A 20 mm pivot pin sticks 8 mm out of a robot's side rail, into the bay where dollies roll past. Something has to stop it from creeping out or turning, and has to come off with hand tools when the pin is drawn.

The pin has a flat-bottomed slot across its underside, 3.4 wide and 4 deep, starting at the rail's face. Two M5 studs stand on the rail 16.5 below the pin's axis, 16 to either side. Don't reach further into the bay than the pin does, nuts apart. Side loads go into the rail by another path; what is left is friction from the rocking joint, about 2 N m. Dry indoor use, 100 a year.

A flat plate that reaches up into the pin's slot does both jobs. It is 3 mm S235, laser cut, tumbled and zinc plated. In the 3.4 slot that leaves 0.4 of end play, and it lies flat on the rail.

It measures 56 x 20, with two 5.5 holes 32 apart for the studs. Its top edge comes 6.5 below the pin's axis, so it reaches about 3.5 into the slot and stops 0.5 short of the slot's floor. The pin can turn by under 4° before the floor meets that straight edge, or by about 6° if the plate hangs 0.25 low on its studs. The 2 N m then presses on it with about 270 N, 7.4 mm from the middle, which is little for a steel edge.

The long sides are parallel and the holes lie on the centre line, so it can't be fitted the wrong way round. With the pin home, the studs bar its way into the slot. So it is set in the slot while the pin is still drawn out past the studs, and the two slide home together. With the nuts off, they come out the same way.

The part in CadQuery (millimetres):

```python
"""Pin keeper. The origin is midway between the studs, on the rail's face; y is up, and the pin's axis lies at y = 16.5."""

import cadquery as cq

LEFT, RIGHT = SIDES = (-1, 1)
CLEAR = {3: 3.4, 4: 4.5, 5: 5.5, 6: 6.6, 8: 9}  # clearance holes, ISO 273
PLATE = 3
KEEPER, KEEPER_PITCH = (56, 20), 32


result = (
    cq.Workplane("XY")
    .box(*KEEPER, PLATE, centered=(True, True, False))
    .edges("|Z")
    .fillet(3)
    .faces(">Z")
    .workplane(origin=(0, 0, PLATE))
    .pushPoints([(s * KEEPER_PITCH / 2, 0) for s in SIDES])
    .hole(CLEAR[5])
)
```
